This is the fixed base of a robot's spinning laser head, 20,000 a year. Datum: the head's axis; z from the floor.

- Four posts end at z 64.5, 36 from the axis, at 25, 110, 240 and 300 degrees, with 2.6 screws.
- The head turns in a 20 x 32 x 7 bearing, whose underside is at z 59.5. The head's neck ends level with it, from radius 7.5 to 9.8, and turns with the head.
- A fixed coil, 14 across, stands on the axis, from z 58 up. Its plug needs an opening of 10 x 5 below.
- The belt motor hangs at (0, -42) from z 64.5: boss 6.2, M2 screws 16 apart along x.
- An optical pick-up in the head looks down from z 69.2 at radius 18.5. It must read the angle in steps of 24 degrees, and a zero.

Outside the neck, the head's underside is at z 69 from radius 11.6 to 26.9, and at 67.8 from there to 30.3; below, keep above z 52.5. In a parcel drop the unit pulls on the posts with 50 N.

One ABS moulding holds bearing, motor, coil and angle marks, so their positions don't depend on assembly.

It is a plate 2 mm thick with four ears, and a boss 36 across that hangs down round the bearing. The seat is 32.12, for bonding, as a press fit in thin plastic would relax. A ledge about 1.3 wide carries the outer ring only. Below it, a low collar centres the coil on a floor with a slot of 10.6 x 5.2 for its plug.

Fifteen teeth stand in a ring from radius 17.5 to 19.8, one every 24 degrees. They are 12 degrees wide except one of 6, which marks zero. At 1.7 high they end 1 mm under the pick-up.

If the ears share the 50 N, each bends under 12.5 N x 16 mm. Where an ear leaves the central disc it is 15.5 wide, which gives about 19 MPa.

CAD program (CadQuery, mm):

```python
"""Lidar base."""

from math import acos, atan2, cos, degrees, hypot, radians, sin, tan
import cadquery as cq

SIDES = (1, -1)  # right, left
DRAFT = 0.6
CLEAR = {2: 2.2, 2.2: 2.4, 2.5: 2.7, 2.6: 2.9, 2.9: 3.2, 3: 3.2}
LIDAR_BASE_Z, LIDAR_BEARING_Z, LIDAR_EAR_R, LIDAR_EAR_ANGLES = (64.5, 66.5), 59.5, 36, (25, 110, 240, 300)
LIDAR_MOTOR_V = -42
LIDAR_MOTOR = (24.4, 12.3, 16)  # 300 can: diameter, length, screw pitch


def polar(r, angle, centre=(0, 0)):
    return centre[0] + r * cos(radians(angle)), centre[1] + r * sin(radians(angle))


def link(a, ra, b, rb, z0, z1):
    """Two circles and their outer tangents."""
    way, spread = degrees(atan2(b[1] - a[1], b[0] - a[0])), degrees(acos((ra - rb) / hypot(b[0] - a[0], b[1] - a[1])))
    return (
        cq.Workplane("XY", origin=(0, 0, z0))
        .moveTo(*polar(ra, way + spread, a))
        .threePointArc(polar(ra, way + 180, a), polar(ra, way - spread, a))
        .lineTo(*polar(rb, way - spread, b))
        .threePointArc(polar(rb, way, b), polar(rb, way + spread, b))
        .close()
        .extrude(z1 - z0)
    )


def turned(points):
    """A profile of (radius, z) points, revolved about the z axis."""
    return cq.Workplane("XZ").polyline(points).close().revolve(360, (0, 0), (0, 1))


def lean(height, angle):
    return height * tan(radians(angle))


LIDAR_MOTOR_AT = (0, LIDAR_MOTOR_V)
LIDAR_EARS = [polar(LIDAR_EAR_R, a) for a in LIDAR_EAR_ANGLES]
LIDAR_MOTOR_SCREWS = [(side * LIDAR_MOTOR[2] / 2, LIDAR_MOTOR_V) for side in SIDES]
COIL_Z = LIDAR_BEARING_Z - 1.5
COIL_D = (14, 16)

low, high = LIDAR_BASE_Z
base = link((0, 0), 20, LIDAR_MOTOR_AT, 14, low, high)
for ear in LIDAR_EARS:
    base = base.union(link((0, 0), 12, ear, 4, low, high))

bottom = COIL_Z - 1.8
base = base.union(turned([(0, bottom), (18 - lean(low - bottom, DRAFT), bottom), (18, low), (0, low)]))

# bonded seat of a 6804 bearing, with its lead-in above and the coil's recess below
seat_r, lead_z = 32.12 / 2, LIDAR_BEARING_Z + 2.8
base = base.cut(
    turned(
        [
            (0, COIL_Z),
            (29.5 / 2 - lean(LIDAR_BEARING_Z - COIL_Z, 3), COIL_Z),
            (29.5 / 2, LIDAR_BEARING_Z),
            (seat_r, LIDAR_BEARING_Z),
            (seat_r, lead_z),
            (seat_r + lean(high - lead_z, 2), high),
            (0, high),
        ]
    )
)

# teeth that give the head its angle; the narrow one is zero
tooth_h = 1.7
crown = turned(
    [
        (35 / 2, high),
        (39.6 / 2, high),
        (39.6 / 2 - lean(tooth_h, 2), high + tooth_h),
        (35 / 2 + lean(tooth_h, 2), high + tooth_h),
    ]
)
for a in range(0, 360, 24):
    end = a + (12 if a else 6)
    wedge = (
        cq.Workplane("XY", origin=(0, 0, high))
        .polyline([polar(10, a), polar(30, a), polar(30, end), polar(10, end)])
        .close()
        .extrude(tooth_h, taper=2)
    )
    base = base.union(crown.intersect(wedge))

# centres the fixed coil
base = base.union(
    cq.Workplane("XY", origin=(0, 0, COIL_Z))
    .circle((COIL_D[0] + 2.4) / 2)
    .circle((COIL_D[0] + 0.1) / 2)
    .extrude(0.8)
)

# its plug passes here
base = base.cut(
    cq.Workplane("XY", origin=(0, 0, COIL_Z - 2))
    .rect(10.6, 5.2)
    .extrude(2)
    .edges("|Z")
    .fillet(0.6)
)

base = base.cut(
    cq.Workplane("XY", origin=(0, 0, low))
    .pushPoints([LIDAR_MOTOR_AT])
    .circle(6.5 / 2)
    .pushPoints(LIDAR_MOTOR_SCREWS)
    .circle(CLEAR[2] / 2)
    .pushPoints(LIDAR_EARS)
    .circle(CLEAR[2.6] / 2)
    .extrude(high - low)
)

result = base
```
